This plate is the backbone of a robot's vacuum gripper. Datum: the tool axis; x sideways, −y forward, in mm.

From above:
- Adapter, 140 across with a 76 bore: six M8 on a 100 circle, the first 30° from x. The screws go up through plate and adapter into the arm's flange. Hose and cable come down its middle.
- Camera rail: M5 screws at x ±120, y −388 and −356.

From below:
- Posts, M8 at (±218, −205), and braces, M8 at (±112, 40), which reach out to feet at (±276, 100). With the tile they carry 25 kg, centred on the axis.
- Valve block, M5 at x 112, and filter, M5 at x −104, both at y −87 and −37.
- Control box, M5 screws at (±130, −178); its M25 cable gland is at (0, −180).

At the sides:
- Hood cheeks, inner faces at x ±160, M4 screws at y −300 and −150; they are slotted from y −236 to −174.

Low weight counts, as the arm carries it. 60 a year.

Nearly everything is a hole in one plane, so a flat plate, laser-cut from 6061, replaces a welded frame. The small holes are drilled in a jig for accuracy.

The cheeks' screws set the thickness. They enter the plate's edges, and an M4 thread in a 10 mm edge keeps 3 mm of metal on either side. Strength asks for far less: the posts' share of 25 kg bends the plate by only a few MPa. The braces bend it more: each carries 8.4 kg at its foot, 224 mm beyond the adapter's edge. That is 18 N m, or some 18 MPa in a strip 60 mm wide, where 6061-T6 yields at about 240.

The body is 320 mm wide, so the cheeks lie flat against it. Only at the posts do two ears pass through the cheeks' slots, out to x ±242. The fillets at the ears' roots are 3 mm and stop 1 mm short of the slots' ends; 6 mm ones would run 2 mm past them and hold the cheeks 0.3 mm off the body. Three windows take out weight where nothing is fixed. A 60 mm hole passes hose and cable, and a 38 mm hole clears the gland.

Parts with their own threads get clearance holes, and so does the adapter, as its screws go on into the arm's flange. Rail and box have no threads, so their M5 threads are in the plate.

The part in CadQuery (millimetres):

```python
"""Carrier plate."""

import math
import cadquery as cq

CLEAR = {3: 3.4, 4: 4.5, 5: 5.5, 6: 6.6, 8: 9, 10: 11, 12: 13.5, 16: 17.5}  # ISO 273 medium


def sin(degrees):
    return math.sin(math.radians(degrees))


def cos(degrees):
    return math.cos(math.radians(degrees))


def circle_of(pcd, count, start=0.0):
    return [(pcd / 2 * cos(start + 360 * k / count), pcd / 2 * sin(start + 360 * k / count)) for k in range(count)]


def grid(us, vs):
    return [(u, v) for u in us for v in vs]


def both(value):
    return (-value, value)


def window(half_width, v0, v1, radius):
    """A rounded cutter through the plate, centred on x = 0."""
    return (
        cq.Workplane("XY")
        .center(0, (v0 + v1) / 2)
        .rect(2 * half_width, v1 - v0)
        .extrude(CARRIER_PLATE)
        .edges("|Z")
        .fillet(radius)
    )


ISO_PCD = 100
ISO_HOLES = circle_of(ISO_PCD, 6, 30)
CARRIER_PLATE = 10
POSTS = [(-218, -205), (218, -205)]
BRACE_TOP = (112, 40)
HOOD_HALF = 160
HOOD_Y = (-412, -128)
HOOD_FIXINGS = (-300, -150)
RAIL_Y = -372
RAIL_SCREWS = grid(both(120), both(16))
BOX_SCREWS = grid(both(130), [-178])
BOX_TOP_LEAD = (0, -180)
FILTER_AT = (-104, -62)
MANIFOLD_AT = (112, -62)
MANIFOLD_SCREWS = [(0, -25), (0, 25)]


def mirrored(point):
    return [(-point[0], point[1]), point]


half = [(HOOD_HALF, HOOD_Y[0] + 3), (HOOD_HALF, -232), (242, -232), (242, -178), (HOOD_HALF, -178), (HOOD_HALF, 50), (110, 78)]
plate = (
    cq.Workplane("XY")
    .polyline(half + [(-x, y) for x, y in half[::-1]])
    .close()
    .extrude(CARRIER_PLATE)
)

# The fillets at the ears' roots end inside the cheeks' slots, so that the cheeks lie flat.
ear_roots = cq.selectors.BoxSelector((-HOOD_HALF - 1, -233, -1), (HOOD_HALF + 1, -177, CARRIER_PLATE + 1))
top_corners = cq.selectors.BoxSelector((-HOOD_HALF - 1, 49, -1), (HOOD_HALF + 1, 79, CARRIER_PLATE + 1))
plate = (
    plate.edges("|Z").edges("<Y").fillet(4)
    .edges("|Z").edges("<X or >X").fillet(24)
    .edges("|Z").edges(ear_roots).fillet(3)
    .edges("|Z").edges(top_corners).fillet(12)
)

plate = (
    plate.faces(">Z")
    .workplane(origin=(0, 0, 0))
    .pushPoints([(0, 0)])
    .hole(60)
    .pushPoints(ISO_HOLES + POSTS + mirrored(BRACE_TOP))
    .hole(CLEAR[8])
    .pushPoints([(x + u, y + v) for x, y in (MANIFOLD_AT, FILTER_AT) for u, v in MANIFOLD_SCREWS])
    .hole(CLEAR[5])
    .pushPoints(BOX_SCREWS + [(u, RAIL_Y + v) for u, v in RAIL_SCREWS])
    .hole(5)
    .pushPoints([BOX_TOP_LEAD])
    .hole(38)
)

plate = (
    plate.cut(window(125, -336, -250, 20))
    .cut(window(80, -140, -80, 20))
    .cut(window(104, RAIL_Y - 20, RAIL_Y + 20, 12))
)

for side in both(1):
    plate = plate.cut(
        cq.Workplane("YZ", origin=(side * HOOD_HALF, 0, 0))
        .pushPoints([(y, CARRIER_PLATE / 2) for y in HOOD_FIXINGS])
        .circle(4 / 2)
        .extrude(-side * 14)
    )

result = plate
```
